A shaft-mounted gearbox is kept from turning by an arm, whose rubber-metal bush needs a fixed pin to bear on. The pin stands on a 22 mm steel plate that has an M16 thread right through; from the plate's face, a cabinet wall with a 38 mm hole lies 20 to 26 mm out, and the bush, with a 20 mm bore, lies 31 to 51 mm out and is pushed on endways. At stall the drive's 400 N m acts on an arm of 160 mm, so the pin takes 2.5 kN sideways, in both directions, and 300 pins are made a year.

The load acts at the bush's middle, 41 mm from the plate, and bends the pin with 2.5 kN × 41 mm = 103 N m. A plain M16 stud would take that in its thread. I turn the pin from C45 with a 30 mm body that shoulders on the plate. The body sees 39 MPa, and still passes the 38 mm hole with 4 mm all round.

To keep the shoulder from opening, the thread must pull with about 21 kN. That is 160 MPa in the 13 mm undercut behind the shoulder, which C45 carries. The undercut lets the shoulder seat fully.

The body is 30 mm long and ends 1 mm before the bush. The journal is 19.9 mm in diameter and 24 mm long, so it reaches 3 mm past the bush. Its end is chamfered by 1.5 mm to lead the bush on. Two flats, 24 mm across, take a spanner.

The model, in build123d:

```python
"""Torque pin."""

from build123d import *

RELIEF_W = 3
CHAMBER_L = 270
END_T = 22
END_X = CHAMBER_L / 2 + END_T
GEAR_X = 270
GEAR_SIDE = 67
ARM_T = 10
BUSH = (20, 36, 20)
ARM_X = GEAR_X - GEAR_SIDE - ARM_T
PIN_D, PIN_FLATS, PIN_FLAT_L, PIN_THREAD, PIN_UNDERCUT_D = 30, 24, 14, 16, 13
PIN_NECK = ARM_X + (ARM_T - BUSH[2]) / 2 - 1 - END_X
UP, DOWN = (Align.CENTER, Align.CENTER, Align.MIN), (Align.CENTER, Align.CENTER, Align.MAX)
CUT = Mode.SUBTRACT
SIDES = (-1, 1)


def disc(d, z0, z1, mode=Mode.ADD):
    with Locations((0, 0, min(z0, z1))):
        Cylinder(d / 2, abs(z1 - z0), align=UP, mode=mode)


def end_rims(builder, z):
    """The round edges at one height of a turned piece, smallest first."""
    return builder.edges().filter_by(GeomType.CIRCLE).filter_by_position(Axis.Z, z - 0.01, z + 0.01).sort_by(SortBy.RADIUS)


tip = PIN_NECK + BUSH[2] + 4
with BuildPart() as pin:
    disc(PIN_THREAD, -END_T, -RELIEF_W)
    disc(PIN_UNDERCUT_D, -RELIEF_W, 0)  # undercut, DIN 76
    disc(PIN_D, 0, PIN_NECK)
    disc(BUSH[0] - 0.1, PIN_NECK, tip)
    chamfer([*end_rims(pin, -END_T), *end_rims(pin, tip)], 1.5)
    with Locations(*[(s * (PIN_FLATS + PIN_D) / 2, 0, PIN_NECK) for s in SIDES]):
        Box(PIN_D, PIN_D, PIN_FLAT_L, align=DOWN, mode=CUT)

result = pin.part
```
